Where a servo motor's shaft leaves the flange, a lip seal keeps out wash-down water or gearbox oil. The soft shaft can't serve as the seal's track, and jets shouldn't hit the lip directly. One part should solve both.

Distances run back from the flange face. The shaft is 15.005 mm across from there to a circlip whose front lies at 9 mm. The seal is a 17 x 32 x 5 mm type and lies between 3.5 and 8.5 mm, with its lip near 5 mm. Its bore of 32 mm opens forward, at 1 mm.

A pulley may be clamped against the part's front with up to 5 kN. That force must pass to the circlip, and the pulley should seat at the flange face. The shaft turns at 3000 rpm for 20,000 hours. We need 6,000 a year.

The lip runs at 2.7 m/s in water, so its track must be hard and rustproof. I turn sleeve and disc as one piece from 420 stainless, harden it and grind the bore and the track.

The sleeve is 17 mm outside and 9 mm long, from the circlip to the flange face, so a pulley is clamped through solid steel. At its bevelled rear face 5 kN gives about 200 MPa, which the hardened steel carries. The bore is 14.97 mm, 0.035 mm tight on the shaft, and that also closes the path under the sleeve.

The disc is 28.5 mm across and 2 mm thick. It turns 0.7 mm in front of the seal and leaves 1.75 mm to the bore round it. That covers the lip and still lets water fling out.

A slim taper at the rear end opens the lip when the sleeve is pushed in. A relief 1 mm wide beside the disc lets the grinding wheel run out.

The part in CadQuery (millimetres):

```python
"""Flinger. z = 0 is the flange face and z points to the shaft end, so distances back from the flange are negative."""

import cadquery as cq

FLINGER_D, FLINGER_T, FLINGER_Z = 28.5, 2, -2.8
SLEEVE_D, SLEEVE_BORE = 17, 14.97       # the flinger's hub is the seal's track and the shoulder of the shaft end
BEARING_W = 11
X_FRONT_BEARING = -21           # rear face of the front bearing
CLIP_T = 1


def section(*points):
    """Half a section through z, from (radius, z) points."""
    return cq.Workplane("XZ").polyline(points).close()


Z_BEARING_SEAT = X_FRONT_BEARING + BEARING_W
Z_SLEEVE = Z_BEARING_SEAT + CLIP_T      # the sleeve stops on the circlip, so that a pulley is clamped through solid steel
FLINGER_EDGE, FLINGER_RELIEF = 0.2, 1
FLINGER_NOSE = [(SLEEVE_BORE / 2, 0), (SLEEVE_D / 2 - FLINGER_EDGE, 0), (SLEEVE_D / 2, -FLINGER_EDGE), (SLEEVE_D / 2, FLINGER_Z + FLINGER_T),
                (FLINGER_D / 2 - FLINGER_EDGE, FLINGER_Z + FLINGER_T), (FLINGER_D / 2, FLINGER_Z + FLINGER_T - FLINGER_EDGE)]
FLINGER_BACK = [(SLEEVE_D / 2 - 0.3, Z_SLEEVE), (SLEEVE_D / 2, Z_SLEEVE + 0.8), (SLEEVE_D / 2, FLINGER_Z - FLINGER_RELIEF), (SLEEVE_D / 2 - FLINGER_EDGE, FLINGER_Z - FLINGER_RELIEF),
                (SLEEVE_D / 2 - FLINGER_EDGE, FLINGER_Z), (FLINGER_D / 2 - FLINGER_EDGE, FLINGER_Z), (FLINGER_D / 2, FLINGER_Z + FLINGER_EDGE)]
FLINGER_HOLE = [(SLEEVE_BORE / 2 + FLINGER_EDGE, Z_SLEEVE), (SLEEVE_BORE / 2, Z_SLEEVE + FLINGER_EDGE)]

disc = section(*FLINGER_NOSE, *FLINGER_BACK[::-1], *FLINGER_HOLE).revolve(360, (0, 0, 0), (0, 1, 0))

result = disc
```
